- Carries a camera clamp beside a robot's flange, so that camera and lens balance over the flange's axis.
- Datum: centre of the flange's face, z outward, x toward the lens.
- Flange, ISO 9409-1-40-4-M6: 50 mm rim, 6 mm high above a 60 mm collar; four M6 threads, 10 mm deep, at 45° on a 40 mm circle; 6 mm dowel hole on that circle at x = 20.
- Clamp: 90 × 70 mm sole at z = 12, centred on x = -87, with four M5 screws on 70 × 24 mm.
- A P-clip for the camera's cable takes one M5 screw from below at x = -87, y = 28.
- Payload 10 kg; the wrist's peak torque is 74 N m.
- Must return to the same place after removal. Handled daily. 50 a year.

A flat plate does this job: 170 × 70 × 15 mm of 6061-T6, milled from bar and anodised against daily handling. It reaches from x = -135 to 35, just past the clamp at one end and the flange at the other.

Bending is worst across the two flange screws nearest the clamp, where the seat and the sunk holes leave a section modulus of about 1,450 mm³. At the wrist's peak torque the stress there is 74 N m / 1,450 mm³ = 51 MPa, far below the alloy's yield, so 15 mm is there for stiffness.

To return to the same place, a 50 mm seat, 3 mm deep, drops over the flange's rim and centres the plate. It stops 3 mm short of the collar, so the flat faces meet first. A diamond pin pressed into the plate sets the angle without fighting that seat.

The four M6 heads are sunk 6.5 mm, below the top. M5 threads for clamp and cable clip go right through the 15 mm, so the clip can be screwed on from below.

CAD program (build123d, mm):

```python
"""Camera bracket."""

import math
from collections import namedtuple
from functools import cache
from build123d import *

PITCH = {2.5: 0.45, 3: 0.5, 4: 0.7, 5: 0.8, 6: 1, 8: 1.25, 12: 1.75, 16: 2}
CLEARANCE = {2.5: 2.9, 3: 3.4, 4: 4.5, 5: 5.5, 6: 6.6, 8: 9, 12: 13.5, 16: 17.5}
DRILL_POINT = 118
LEAD_IN = 0.6  # chamfer on seats and spigots
PIN_TIGHT = 0.02  # a hole that holds a pin is reamed this much under it
Holes = namedtuple("Holes", "face points kind d depth sink", defaults=(None,))
Seat = namedtuple("Seat", "face d depth cored fit", defaults=(False,))


def circle(pcd, count, start=0, at=(0, 0)):
    """Points evenly spaced on a bolt circle."""
    return [(at[0] + pcd / 2 * math.cos(a), at[1] + pcd / 2 * math.sin(a)) for a in (math.radians(start + 360 * k / count) for k in range(count))]


def corners(w, h, at=(0, 0)):
    return [(at[0] + i * w / 2, at[1] + j * h / 2) for i, j in ((1, 1), (-1, 1), (-1, -1), (1, -1))]


def level(z, way=1):
    """A face that looks up, or with way = -1 down."""
    return Plane((0, 0, z), (1, 0, 0), (0, 0, way))


def tapped_through(face, points, m, wall):
    return Holes(face, points, "tap", m, wall + 2.5 * PITCH[m])


PILOT = 3  # how deep the flange's rim enters the plate
TOOL_FLANGE_T = 10
FLANGE_D = 50
FLANGE_PCD = 40
FLANGE_TAPS = tapped_through(level(0), circle(FLANGE_PCD, 4, 45), 6, TOOL_FLANGE_T)
FLANGE_DOWEL = Holes(level(0), circle(FLANGE_PCD, 1), "ream", 6, 6)
BRACKET_X, BRACKET_W, BRACKET_TOP, BRACKET_R = (-135, 35), 70, 12, 12
CLAMP_X = -87
BRACKET_SEAT = Seat(level(-PILOT, -1), FLANGE_D, PILOT, 0, True)
BRACKET_DOWEL = Holes(level(0, -1), FLANGE_DOWEL.points, "ream", 6 - PIN_TIGHT, 6.5)
BRACKET_SCREW_HOLES = Holes(level(BRACKET_TOP), FLANGE_TAPS.points, "drill", CLEARANCE[6], BRACKET_TOP + 1, (11, 6.5))
BRACKET_TAPS = tapped_through(level(BRACKET_TOP), corners(70, 24, (CLAMP_X, 0)), 5, BRACKET_TOP + PILOT)
BRACKET_CLIP_HOLE = tapped_through(level(BRACKET_TOP), [(CLAMP_X, 28)], 5, BRACKET_TOP + PILOT)


def spun(profile):
    """The solid of an (r, z) outline turned about z."""
    return Solid.revolve(Face(Wire.make_polygon([(r, 0, z) for r, z in profile])), 360, Axis.Z)


def drilled_depth(holes):
    """How far the drill's full diameter goes."""
    return holes.depth + {"drill": 0, "ream": 0.5, "tap": 3 * PITCH.get(holes.d, 0)}[holes.kind]


def drill_size(holes):
    return round({"drill": holes.d, "ream": round(holes.d) - 0.2, "tap": holes.d - PITCH.get(holes.d, 0)}[holes.kind], 2)


def drill(*patterns):
    """Cuts hole patterns, with their drills' points, in the part being built."""
    for holes in patterns:
        r, deep = drill_size(holes) / 2, drilled_depth(holes)
        mouth = [(holes.sink[0] / 2, 0), (holes.sink[0] / 2, -holes.sink[1]), (holes.d / 2, -holes.sink[1])] if holes.sink else [(holes.d / 2, 0)]
        pilot = [] if holes.kind == "drill" else [(r, -holes.depth), (r, -deep)]
        hole = spun([(0, 0), *mouth, (holes.d / 2, -holes.depth), *pilot, (0, -deep - r / math.tan(math.radians(DRILL_POINT / 2)))])
        add([holes.face.location * Pos(*point) * hole for point in holes.points], mode=Mode.SUBTRACT)


def bore(*seats):
    """Cuts round seats in the part being built."""
    for seat in seats:
        r = seat.d / 2
        mouth = [(r + LEAD_IN, 0.2), (r + LEAD_IN, 0), (r, -LEAD_IN)] if seat.fit else [(r, 0.2)]
        add(seat.face.location * spun([(0, 0.2), *mouth, (r, -seat.depth), (0, -seat.depth)]), mode=Mode.SUBTRACT)


@cache
def make_camera_bracket():
    with BuildPart() as bracket:
        with BuildSketch(level(BRACKET_TOP)):
            with Locations((sum(BRACKET_X) / 2, 0)):
                RectangleRounded(BRACKET_X[1] - BRACKET_X[0], BRACKET_W, BRACKET_R)
        extrude(amount=-BRACKET_TOP - PILOT)
        bore(BRACKET_SEAT)
        drill(BRACKET_DOWEL, BRACKET_SCREW_HOLES, BRACKET_TAPS, BRACKET_CLIP_HOLE)
    return bracket.part


result = make_camera_bracket()
```
